A vehicle's rear axle is a welded box that rocks ±6° on a fixed 60 mm pin running lengthwise through it. The boss forms the bearing's housing: it passes through the box's two walls, which are 20 mm thick with outer faces 150 mm from the middle, and takes a bronze bush at each end, 70 mm outside, 30 mm long under a 4 mm flange. The hangers that hold the pin stand 160 mm from the middle on either side, and about 1 mm of end play is wanted at each. Shocks load each bush with 65 kN, in mud and water, and grease has to reach both. It comes through the pin, which is drilled and lets it out 123 mm from the middle, just inside one of the bushes. One per vehicle, 40 vehicles a year.

End play fixes the length: 320 mm between the hangers, less two flanges of 4 mm and 1 mm at each end, leaves 310 mm. The boss then stands 5 mm proud of the box at each side, which gives room for a weld all round.

It is turned from hollow S355 bar, 100 mm outside, which saves most of the boring and welds well to the box. Each end has a 70 mm seat, 32 mm deep, with 15 mm of wall round the bush. Between the seats the bore is 65 mm, which leaves 2.5 mm round the pin as a grease store for both bushes. Each bush bears 65,000/(60 × 30) = 36 MPa. Chamfers of 1 mm start the bushes straight. The welds lie right over the seats and draw them in and out of line, so both are first turned to 69.5 mm, and honed in line to the 70 mm drawn once the boss is welded in, before the bushes are pressed.

The part in CadQuery (millimetres):

```python
"""Axle boss."""

import cadquery as cq

BIG_PIN = 60
BUSH_WALL = 5
BUSH_LENGTH = {BIG_PIN: 30}
AXLE_BOSS = 310
BOSS_D = 100


def pivot_boss(outer, d, length):
    """A boss to weld in, bored for a bush at each end; the room between them holds grease."""
    seat, s, end, depth = d / 2 + BUSH_WALL, outer / 2, length / 2, BUSH_LENGTH[d] + 2
    half = [(seat - 2.5, end - depth), (seat, end - depth), (seat, end - 1), (seat + 1, end), (s - 1, end), (s, end - 1)]
    return (
        cq.Workplane("XZ")
        .polyline(half + [(r, -z) for r, z in reversed(half)])
        .close()
        .revolve(360, (0, 0), (0, 1))
    )


result = pivot_boss(BOSS_D, BIG_PIN, AXLE_BOSS)
```
